At the shoulder and elbow of a feeding arm, the fork needs a free-running support opposite the servo's driven horn. This part carries the fork's second cheek on a ball bearing. Datum: joint axis, with z = 0 on the side toward the servo.

The bearing is a shielded 684, 4 x 9 x 4 mm. It slides on the servo's 4 mm stub and occupies z 0 to 4; the stub ends at z 4.2. The cheek lies flat on z 4.5, located by a seat for a 20 mm disc, and is held by four M2 screws on a 14 mm circle. They are undone whenever the arm is serviced.

A 2 N sideways push at the spoon, 571 mm away, works on supports about 31 mm apart, so expect up to 40 N radially. The bearing must not work loose or walk out toward the cheek. Dry, indoors. Two per arm, 40 a year.

A disc 20 mm across and 4.5 thick spans from the bearing's open side to the cheek. What remains is to hold a small bearing true and give four M2 screws lasting threads. Plastic threads this small would wear with repeated service, so I turn it from aluminium 6061-T6 and tap M2 through the full thickness.

The bearing's seat is 9.03 mm, a slight clearance for retaining compound; a press fit could tighten so small a bearing. Seat and rim are turned in one chucking, so they run true to each other.

The seat is 4 mm deep and open toward the servo. A lip 0.5 mm thick remains on the cheek side, with a 7.5 mm hole. It stops the outer ring and leaves the inner ring and stub free.

Between seat and threads there is 7 - 1 - 4.5 = 1.5 mm of metal, ample for 40 N. The edges are chamfered 0.3 mm to enter the fork's seat.

The part in build123d (millimetres):

```python
"""Idler hub. Seat for ball bearing 684, open toward the servo at z = 0."""

import math
from build123d import *

HORN_D = 20
HORN_PCD = 14
BEARING_OD = 9
BEARING_W = 4
BEARING_SEAT = BEARING_OD + 0.03  # for retaining compound
IDLER_W, IDLER_LIP, IDLER_EDGE = 4.5, 7.5, 0.3
UP = (Align.CENTER, Align.CENTER, Align.MIN)


def ring(radius, count, start=0):
    return [(radius * math.cos(a := math.radians(start + 360 * k / count)), radius * math.sin(a)) for k in range(count)]


HORN_HOLES = ring(HORN_PCD / 2, 4)

with BuildPart() as hub:
    Cylinder(HORN_D / 2, IDLER_W, align=UP)
    Cylinder(BEARING_SEAT / 2, BEARING_W, align=UP, mode=Mode.SUBTRACT)
    chamfer(hub.edges().group_by(Axis.Z)[0] + hub.edges().group_by(Axis.Z)[-1], IDLER_EDGE)
    Hole(IDLER_LIP / 2)
    with Locations(*HORN_HOLES):
        Hole(1)  # M2

result = hub.part
```
